The elbow of a robot arm turns about J3 (the z axis) and carries the forearm's roll joint J4, whose axis runs along x at y = −50, z = 0. J3's hub seats at z = −56: a 93 mm pocket, eight M4 threads on 106 mm from 22.5°, and a 4 mm dowel at (53, 0) that stands 5 mm proud. J4's reducer seats at x = 95: body 64 mm, twelve M3 on 74 mm. J4's motor, 40 mm square and 90 mm long, lies along x at y = 2, z = 0 with its flange at x = 34. Its bracket stands on the floor with two M4 at (19, 2 ± 26). A harness 13.7 mm across comes up through J3 and leaves through J4. An M5 screw at (−33, −10) holds its tie to the floor, and another at (−8, −38) takes the earth wires. Peak torque is 96 N m at J3 and 34 N m at J4. Motor and belt must be reachable in service. The outside meets splash. Build 150 a year.

Two joints at right angles, with a motor between them, call for a hollow box. Sand-cast A356 with one core gives that shape cheaply at this volume; it is machined from three sides and painted.

The whole top is open at z = 53, so motor and belt go in and come out that way, and the harness is in reach. It runs through the belt's loop, so it must be drawn back out of J4 before a belt is changed. Four M4 threads along the rim take a cover. The side walls are 4 mm.

The floor carries J3's peak torque, so it is 9 mm thick at the hub's screws. A 2 mm spigot, 92.9 mm across, centres it in the hub. A 40 mm hole lets the harness turn through with room to bend.

J4's reducer sits in a round barrel, 100 mm across, with a 9 mm end wall: enough thread for its twelve M3 screws. The barrel runs into the box, which gives the forearm's load a short way down to the floor.

The model, in build123d:

```python
"""Elbow housing."""

import math
from dataclasses import dataclass
from functools import cache
from build123d import *

ELBOW_OFFSET = 50  # J3 to J4
ARM_SEAM = -143  # J1 to the seam of the upper arm's cover
WRIST_SIDE = 73  # J1 to the plane of J4 and J6
WALL = 4
STOCK, DRAFT, CAST_FILLET = 3, 1.5, 3  # on castings
ELBOW_ROWS = [(-55, -64, 64, -88, 64, 2.1), (-35, -70, 70, -104, 68, 2.3), (0, -74, 74, -109, 72, 2.3), (28, -72.5, 72.5, -106, 70.5, 2.3), (56, -70, 70, -100, 68, 2.3)]
PITCH = {3: 0.5, 4: 0.7, 5: 0.8, 6: 1, 8: 1.25}  # ISO 261 coarse
CLEAR = {3: 3.4, 4: 4.5, 5: 5.5, 6: 6.6, 10: 11}  # ISO 273 medium
COUNTERSINK = 13.44  # ISO 10642 M6
WAYS = {"+X": (1, 0, 0), "-X": (-1, 0, 0), "+Y": (0, 1, 0), "-Y": (0, -1, 0), "+Z": (0, 0, 1), "-Z": (0, 0, -1)}
CENTRE = [(0, 0)]
SPIGOT = 2
MILLED_SLIP = 0.1
RETAINED = 0.03
LEAD_IN = 0.5
DOWEL, DOWEL_LONG = 4, 10  # ISO 8734; one clocks the housing on J3's hub
ZERO_HOLE, ZERO_DEEP = 4, 3  # a two-pin gauge spans this hole and its mate on the forearm with J4 at 0


@dataclass
class Holes:
    """Like holes whose mouths look along way, on one level. Spots are the two other coordinates.
    Kinds: drill, countersink, tap, ream, sink (flat floor), bore (a fitting seat), lead-in (at its far mouth), face (all stock within d, outside island)."""

    kind: str
    d: float
    way: str
    level: float
    spots: list
    depth: float
    through: bool = True
    island: float = 0

    def points(self, below=0):
        k = "XYZ".index(self.way[1])
        return [Vector(*spot[:k], self.level, *spot[k:]) - Vector(WAYS[self.way]) * below for spot in self.spots]

    def places(self, below=0):
        return [Plane(point, z_dir=WAYS[self.way]).location for point in self.points(below)]

    @property
    def core(self):
        return round(self.d - PITCH[self.d], 1)

    @property
    def core_depth(self):
        return self.depth + 2 * PITCH[self.d]


def polar(radius, *angles, at=(0, 0)):
    return [(at[0] + radius * math.cos(math.radians(a)), at[1] + radius * math.sin(math.radians(a))) for a in angles]


def bolt_circle(pcd, count, start=0, at=(0, 0)):
    return polar(pcd / 2, *(start + 360 * k / count for k in range(count)), at=at)


def grid(xs, ys):
    return [(x, y) for x in xs for y in ys]


def between_bolts(pcd, count, start=0, at=(0, 0)):
    return polar(pcd / 2, start + 180 / count, at=at)


def dowel_hole(way, level, spots, through=0):
    """For a clocking dowel. through: the thickness that it passes, if it isn't blind."""
    return Holes("ream", DOWEL + RETAINED, way, level, spots, through or DOWEL_LONG / 2 + 0.5, bool(through))


def zero_hole(way, level, spot):
    return {"zero hole": Holes("ream", ZERO_HOLE, way, level, [spot], ZERO_DEEP, False)}


@dataclass(frozen=True)
class Gear:
    """A hollow strain wave unit. Its flange seats on z = 0 and its output looks up."""

    size: int
    od: float
    flange: float
    pcd: float
    count: int
    screw: int
    body: float
    depth: float
    out_z: float
    out_d: float
    out_pcd: float
    out_count: int
    out_screw: int
    in_z: float
    in_d: float
    in_pcd: float
    shaft: float
    bore: float
    grams: tuple

    @property
    def hub_d(self):
        return self.od + 24

    @property
    def seal_d(self):
        return self.od + 31

    @property
    def ring_d(self):
        return self.od + 38

    @property
    def sleeve_d(self):
        return self.bore - 1

    @property
    def sleeve_flange(self):
        return self.shaft + 7

    @property
    def out_dowel(self):
        return between_bolts(self.out_pcd, self.out_count)


SIZE_20 = Gear(20, 95, 8, 84, 12, 3, 74, 25.5, 19, 62, 46, 8, 4, -31.5, 34, 27.5, 26, 21, (978, 276, 90))
SIZE_17 = Gear(17, 84, 7, 74, 12, 3, 64, 28.5, 20, 54, 40, 12, 3, -35.5, 32, 25.5, 24, 19, (700, 205, 100))
BELT_PITCH = 5
BELT_OUT = 13.5


@dataclass(frozen=True)
class Belt:
    """Teeth of the driven pulley, the motor's pulley and the belt; its place in the reducer's frame; the way the motor's shaft looks."""

    driven: int
    driver: int
    teeth: int
    z: float
    toward: float
    looks: int

    @property
    def radii(self):
        return [n * BELT_PITCH / math.tau for n in (self.driven, self.driver)]

    @property
    def centres(self):
        r1, r2 = self.radii
        free = self.teeth * BELT_PITCH - math.pi * (r1 + r2)
        return (free + math.sqrt(free**2 - 8 * (r1 - r2) ** 2)) / 4


J3_SEAT = 124
J4_SEAT = 95
J5_SEAT = 81
BELT = {"J1": Belt(36, 36, 68, -47.5, 0, 1), "J3": Belt(28, 25, 52, -J3_SEAT - BELT_OUT, 0, -1),
        "J4": Belt(28, 20, 45, -47.5, 90, 1), "J5": Belt(23, 25, 80, -J5_SEAT - BELT_OUT, 180, -1)}
HUB_TOP = {"J2": 46, "J3": 36, "J5": 55}
HUB_POCKET = {"J2": 111, "J3": 93, "J5": 66}
HUB_SPOTS = {"J2": bolt_circle(125, 8, 22.5), "J3": bolt_circle(106, 8, 22.5), "J5": polar(38, 68, 112, 248, 292)}
HUB_DOWEL = {joint: polar(math.hypot(*spots[0]), 0) for joint, spots in HUB_SPOTS.items()}
BUNDLE = {"lower": 19.9, "upper": 13.7, "motor": 6.4}  # the harness before and after the upper arm's bulkhead; one motor's two leads


def stepped(z, *steps):
    """A turned contour (diameter, z) that starts at z and runs through steps (diameter, the z where it ends)."""
    points = []
    for d, end in steps:
        points += [(d, z), (d, end)]
        z = end
    return points


TIE_HEAD = (10.6, 5.6, 8)
TIE_HOLE = 5.3
TIE_REACH = {half: d / 2 + TIE_HEAD[1] + TIE_HOLE for half, d in BUNDLE.items()}
ELBOW_SEAT = J3_SEAT + HUB_TOP["J3"] - (WRIST_SIDE - ARM_SEAM)
ELBOW_FLOOR, ELBOW_RIM, J4_BARREL, J4_WALL = ELBOW_SEAT + 9, 53, 100, 9
J4_AT = (-ELBOW_OFFSET, 0)
J4_MOTOR = (J4_SEAT + BELT["J4"].z - BELT_OUT, BELT["J4"].centres - ELBOW_OFFSET)
BRACKET_SCREWS = grid((-15,), (-26, 26))
ELBOW_COVER_SCREWS = [(0, 61), (0, -93), (-59, -45), (59, -45)]
ELBOW_LOOM = 228  # the way that the harness takes from J3 across the floor
ELBOW_TIE = polar(TIE_REACH["upper"], ELBOW_LOOM - 90, at=polar(30, ELBOW_LOOM)[0])
ELBOW_EARTH = (-8, -38)
ELBOW_HOLES = {
    "rim": Holes("face", 240, "+Z", ELBOW_RIM + STOCK, CENTRE, STOCK),
    "floor": Holes("sink", 109, "+Z", ELBOW_FLOOR + 2, CENTRE, 2),
    "hub screw seats": Holes("sink", 9, "+Z", ELBOW_FLOOR + 2, HUB_SPOTS["J3"], 2),
    "cover screws": Holes("tap", 4, "+Z", ELBOW_RIM, ELBOW_COVER_SCREWS, 7.5, False),
    "spigot": Holes("face", 130, "-Z", ELBOW_SEAT - SPIGOT - 2, CENTRE, 2),
    "hub seat": Holes("face", 130, "-Z", ELBOW_SEAT - SPIGOT, CENTRE, SPIGOT, island=HUB_POCKET["J3"] - MILLED_SLIP),
    "harness way": Holes("sink", 40, "-Z", ELBOW_SEAT - SPIGOT, [(-4, -3)], 13),
    "hub screws": Holes("drill", CLEAR[4], "-Z", ELBOW_SEAT, HUB_SPOTS["J3"], 9),
    "bracket screws": Holes("tap", 4, "-Z", ELBOW_SEAT - SPIGOT, [(J4_MOTOR[0] + x, J4_MOTOR[1] + y) for x, y in BRACKET_SCREWS], 11),
    "tie and earth screws": Holes("tap", 5, "-Z", ELBOW_SEAT - SPIGOT, ELBOW_TIE + [ELBOW_EARTH], 11),
    "hub dowel": dowel_hole("-Z", ELBOW_SEAT, HUB_DOWEL["J3"]),
    **zero_hole("+Z", J4_BARREL / 2, (J4_SEAT - 5, -ELBOW_OFFSET)),
    "J4 face": Holes("face", 110, "+X", J4_SEAT + 5, [J4_AT], 5),
    "reducer seat": Holes("bore", SIZE_17.body, "+X", J4_SEAT, [J4_AT], J4_WALL),
    "reducer screws": Holes("tap", 3, "+X", J4_SEAT, bolt_circle(SIZE_17.pcd, SIZE_17.count, at=J4_AT), J4_WALL),
}


def oval(z, x0, x1, y0, y1, fullness):
    """A superellipse: 2 is an ellipse, 4 nearly square."""
    turns = [math.radians(a) for a in range(5, 360, 10)]
    ways = [(math.cos(t), math.sin(t)) for t in turns]
    reach = [(abs(c) ** fullness + abs(s) ** fullness) ** (-1 / fullness) for c, s in ways]
    points = [((x0 + x1 + (x1 - x0) * r * c) / 2, (y0 + y1 + (y1 - y0) * r * s) / 2, z) for r, (c, s) in zip(reach, ways)]
    return Wire([Edge.make_spline(points, periodic=True, parameters=list(range(len(points) + 1)))])


def eased(rows, between):
    """The rows and more between them, on curves that never overshoot."""
    steps = [math.dist(a, b) for a, b in zip(rows, rows[1:])]
    rates = [[(v - u) / h for u, v in zip(a, b)] for a, b, h in zip(rows, rows[1:], steps)]
    slopes = [rates[0], *([2 * p * q / (p + q) if p * q > 0 else 0 for p, q in zip(a, b)] for a, b in zip(rates, rates[1:])), rates[-1]]
    blend = lambda a, b, p, q, t: (1 + 2 * t) * (1 - t) ** 2 * a + t * (1 - t) ** 2 * p + t * t * (3 - 2 * t) * b + t * t * (t - 1) * q
    return [[blend(a, b, h * p, h * q, i / between) for a, b, p, q in zip(rows[k], rows[k + 1], slopes[k], slopes[k + 1])]
            for k, h in enumerate(steps) for i in range(between)] + [rows[-1]]


def skin(outline, rows):
    """A smooth solid through the rows."""
    return Solid.make_loft([outline(*row) for row in (eased(rows, 4 if outline is oval else 7) if len(rows) > 3 else rows)])


def oval_room(rows, wall, lifts):
    """The rows of the room inside a skin of ovals, each lifted along z to keep the wall even."""
    return [(z + lift, x0 + wall, x1 - wall, y0 + wall, y1 - wall, n) for (z, x0, x1, y0, y1, n), lift in zip(rows, lifts)]


UP, DOWN = (Align.CENTER, Align.CENTER, Align.MIN), (Align.CENTER, Align.CENTER, Align.MAX)
SLOPE = math.tan(math.radians(DRAFT))


def machine(holes):
    """Cuts named holes, seats and faces in the part that is being built."""
    for h in holes.values():
        above = 1 if h.kind == "face" and not h.island else 0
        if h.island:
            with Locations(*h.places(h.depth)):
                add(tube(h.d, h.island, 0, h.depth + 1), mode=Mode.SUBTRACT)
            continue
        with Locations(*h.places(-above)):
            Cylinder(h.d / 2, h.depth + above, align=DOWN, mode=Mode.SUBTRACT)
            if h.kind == "tap" and not h.through:
                Cylinder(h.core / 2, h.core_depth, align=DOWN, mode=Mode.SUBTRACT)
            if h.kind == "ream" and not h.through:
                Cylinder((round(h.d) - 0.2) / 2, h.depth + 0.6, align=DOWN, mode=Mode.SUBTRACT)
            if h.kind == "countersink":
                Cone(h.d / 2, COUNTERSINK / 2, (COUNTERSINK - h.d) / 2, align=DOWN, mode=Mode.SUBTRACT)
            if h.kind in ("bore", "lead-in"):
                Cone(h.d / 2, h.d / 2 + LEAD_IN, LEAD_IN, align=DOWN, mode=Mode.SUBTRACT)


def tube(d, bore, low, high):
    with BuildPart() as ring:
        with BuildSketch(Plane.XY.offset(low)):
            Circle(d / 2)
            if bore:
                Circle(bore / 2, mode=Mode.SUBTRACT)
        extrude(amount=high - low)
    return ring.part


def spun(points):
    """A solid of revolution about z from points (diameter, z)."""
    with BuildPart() as round_part:
        with BuildSketch(Plane.XZ):
            Polygon(*[(d / 2, z) for d, z in points], align=None)
        revolve(axis=Axis.Z)
    return round_part.part


def posts(spots, d, low, high):
    """Cast posts that widen from low up to the wall they hang from."""
    with BuildPart() as cones:
        with Locations(*[(x, y, low) for x, y in spots]):
            Cone(d / 2, d / 2 + SLOPE * (high - low), high - low, align=UP)
    return cones.part


def along_x(y, z):
    """Lays a solid of revolution along x."""
    return Location((0, y, z), (0, 90, 0))


@cache
def elbow_body():
    with BuildPart() as body:
        add(skin(oval, ELBOW_ROWS))
        add(posts(CENTRE, SIZE_20.hub_d, ELBOW_SEAT - SPIGOT - 2, ELBOW_SEAT + 3))
        with Locations(along_x(*J4_AT)):
            add(spun([(0, 0), (J4_BARREL, 0), (J4_BARREL, J4_SEAT + 1.5), (0, J4_SEAT + 5)]))
    return body.part


@cache
def elbow_core():
    """The room in the elbow housing, with prints through the cover's opening and J4's bore."""
    with BuildPart() as core:
        add(skin(oval, oval_room(ELBOW_ROWS + [(76, -68, 68, -96, 66, 2.3)], WALL, [0] * 6)))
        split(bisect_by=Plane.XY.offset(ELBOW_FLOOR + 1.5))
        fillet(core.faces().sort_by(Axis.Z)[0].edges(), CAST_FILLET)
        with Locations(along_x(*J4_AT)):
            add(spun([(0, 10)] + stepped(10, (J4_BARREL - 12, J4_SEAT - J4_WALL), (SIZE_17.body - 2 * STOCK, J4_SEAT + 25)) + [(0, J4_SEAT + 28)]))
        with Locations(*[(x, y, ELBOW_RIM + STOCK) for x, y in ELBOW_COVER_SCREWS]):
            Cylinder(5.5, 16, align=DOWN, mode=Mode.SUBTRACT)
    return core.part


with BuildPart() as elbow:
    add(elbow_body())
    add(elbow_core(), mode=Mode.SUBTRACT)
    machine(ELBOW_HOLES)

result = elbow.part
```
